In a robot's wrist, a gear shaft must shift sideways by 0.25 mm either way to set the play of its teeth. You're designing the holder of its inner bearing, which sits at the bottom of a closed gearbox where no tool reaches.

It turns in a blind bore of 58 mm in the housing. The mouth is widened to 64 mm for 2.5 mm, and the bore goes on for 20 mm below that ledge. Over its last 3.5 mm it opens on one side into the next gear room, which shares the oil. The bearing is a taper roller, 25 × 47 × 15, and should end flush with the mouth; its thrust goes towards the bottom. A flat bar of 7 × 8 mm comes through the shaft's 12 mm bore and turns your part by up to 40° either way from its middle setting. The bearing carries about 15 kN at peak. Oil bath, 800 a year.

If the bearing's seat lies off the centre of the outside, turning the part moves the shaft. Over 40° an offset of 0.4 mm gives 0.4 × sin 40° = 0.26 mm, just enough.

The outside is 57.96 mm, so it turns freely in its bore. The seat is 46.98 mm, a light press for the bearing's ring, and the wall between is 5.1 mm on its thin side, or 3.5 mm under the O-ring groove. A 63 mm collar, 2.5 mm high, rests on the housing's ledge and takes the thrust, so the bottom stays 0.5 mm off the bore's floor and can't bind.

The closed bottom is 6 mm thick. A slot 7.08 mm wide and 4 deep takes the bar, centred on the offset seat. A shallow recess keeps the bearing's inner ring off the bottom. At 1 mm deep and 39 mm across it would be too small for the cage, though: bearing tables ask for 3 mm behind this ring and at least 40 mm across, or the cage may rub. So a ring-shaped groove round the slot, from 24 to 41 mm across and centred on the offset seat, reaches 3 mm below the bearing's back; 4 mm of bottom is left under it. There is also an O-ring groove round the outside. Its ring has nothing to seal, as the same oil stands on both its sides; its friction only holds the part in its bore until the shaft is in. The air under it leaves through the bore's side opening.

C45 bar is turned first. Seat and slot are then finished in one set-up on the mill, because the slot's angle to the offset sets the mesh; the cage's groove is milled there too.

The part in CadQuery (millimetres):

```python
"""Eccentric cup. The bearing's back lies on z = 0, 15 below the bore's mouth, and Z rises towards the mouth; the seat is offset towards +X."""

import cadquery as cq

TIGHT = 0.02
PLAY = 0.04
GROOVE = 1.6
BUSH_D = 58
BUSH_DEEP = 15
THROW = 0.4
CUP_COLLAR, CUP_SUNK, CUP_BOTTOM = 63, 2.5, 7
SETTING_BAR = (7, 8, 113)  # it couples a layshaft's eccentrics through its bore
BUSH_GROOVE = (BUSH_D - 2 * GROOVE, -2, 1)
BUSH_RECESS = -1

lead = 0.5
foot_r = 44 / 2
body_r = (BUSH_D - PLAY) / 2
collar_r = CUP_COLLAR / 2
groove_r = BUSH_GROOVE[0] / 2
seat_r = (47 - TIGHT) / 2

# the round outside, with the groove in which an O-ring lies
outside = [
    (0, -CUP_BOTTOM),
    (foot_r - lead, -CUP_BOTTOM),
    (foot_r, -CUP_BOTTOM + lead),
    (foot_r, -4.5),
    (body_r - lead, -4.5),
    (body_r, -4.5 + lead),
    (body_r, BUSH_GROOVE[1]),
    (groove_r, BUSH_GROOVE[1]),
    (groove_r, BUSH_GROOVE[2]),
    (body_r, BUSH_GROOVE[2]),
    (body_r, BUSH_DEEP - CUP_SUNK),
    (collar_r - lead, BUSH_DEEP - CUP_SUNK),
    (collar_r, BUSH_DEEP - CUP_SUNK + lead),
    (collar_r, BUSH_DEEP - lead),
    (collar_r - lead, BUSH_DEEP),
    (0, BUSH_DEEP),
]
cup = cq.Workplane("XZ").polyline(outside).close().revolve(360, (0, 0), (0, 1))

# the eccentric seat, and a groove round the slot, so that the bearing's cage runs free
seat = [
    (0, BUSH_RECESS),
    (24 / 2, BUSH_RECESS),
    (24 / 2, -3),
    (41 / 2, -3),
    (41 / 2, 0),
    (seat_r, 0),
    (seat_r, BUSH_DEEP - lead),
    (seat_r + lead, BUSH_DEEP),
    (0, BUSH_DEEP),
]
seat_room = (
    cq.Workplane("XZ", origin=(THROW, 0, 0))
    .polyline(seat)
    .close()
    .revolve(360, (0, 0), (0, 1))
)

# the setting bar's slot, with its chamfer
slot_deep, slot_lead = 4, 0.8
slot_wide = SETTING_BAR[0] + 2 * PLAY
slot = cq.Workplane("XY", origin=(THROW, 0, BUSH_RECESS - slot_lead)).slot2D(
    SETTING_BAR[1] + slot_wide, slot_wide, 90
)
slot_room = slot.extrude(slot_lead - slot_deep, combine=False)
slot_chamfer = (
    cq.Workplane("XY", origin=(THROW, 0, BUSH_RECESS - slot_lead))
    .slot2D(SETTING_BAR[1] + slot_wide, slot_wide, 90)
    .extrude(slot_lead, taper=-45)
)

result = cup.cut(seat_room).cut(slot_room).cut(slot_chamfer)
```
